One end washer is to serve three shaft ends on a palletizing robot, so we need 450 a year. Every shaft is 50 mm in diameter with an M10 thread in its end.

Two ends belong to a guide rod. The rod stops 0.5 mm inside an ear with a 50.2 mm bore, and the washer must bear on the ear round it. In a crash the rod is dragged endways with up to 16 kN.

The third holds a taper roller bearing's inner ring on a pivot, through a shim ring of 50 x 62 mm that lies flush with the shaft's end. A rubber end cover closes the pivot 8.5 mm beyond that end, and nothing, the screw's head included, may touch it.

The 8.5 mm under the cover governs the shape: a normal screw head doesn't fit, so the head must be sunk into the washer.

I make it 7 mm thick, with an 11 mm hole and a 90° countersink of 22.5 mm for an M10 screw. The head ends flush, 1.5 mm short of the cover, and 1.25 mm of plain hole is left beneath it. The outside is 62 mm. That covers the whole shim and, less the rim's 0.5 mm chamfer, gives the ear a ring 5.4 mm wide to bear on.

Held round the ear's bore and pulled at the screw head with 16 kN, it is bent with about 230 MPa on average. C45 stands that; mild steel, which yields at about 235, would have nothing in hand. All of it is turned from bar in one simple shape, blackened, with small chamfers on the rim, and one stock item fits all three places.

The part in build123d (millimetres):

```python
"""Shaft washer."""

import math
from build123d import *

CLEAR = {3: 3.4, 4: 4.5, 5: 5.5, 6: 6.6, 8: 9, 10: 11, 12: 13.5, 16: 17.5, 20: 22}
SHAFT_WASHER = [(CLEAR[10] / 2, 0), (31, 0, 0.5), (31, 7, 0.5), (11.25, 7), (CLEAR[10] / 2, 1.25)]


def chamfered(profile):
    points = []
    for k, (r, z, *size) in enumerate(profile):
        if not size:
            points.append((r, z))
            continue
        for other in (profile[k - 1], profile[(k + 1) % len(profile)]):
            far = math.hypot(other[0] - r, other[1] - z)
            points.append((r + (other[0] - r) * size[0] / far, z + (other[1] - z) * size[0] / far))
    return points


profile = SHAFT_WASHER

with BuildPart() as part:
    with BuildSketch(Plane.XZ):
        with BuildLine():
            Polyline(*chamfered(profile), close=True)
        make_face()
    revolve(axis=Axis.Z)

result = part.part
```
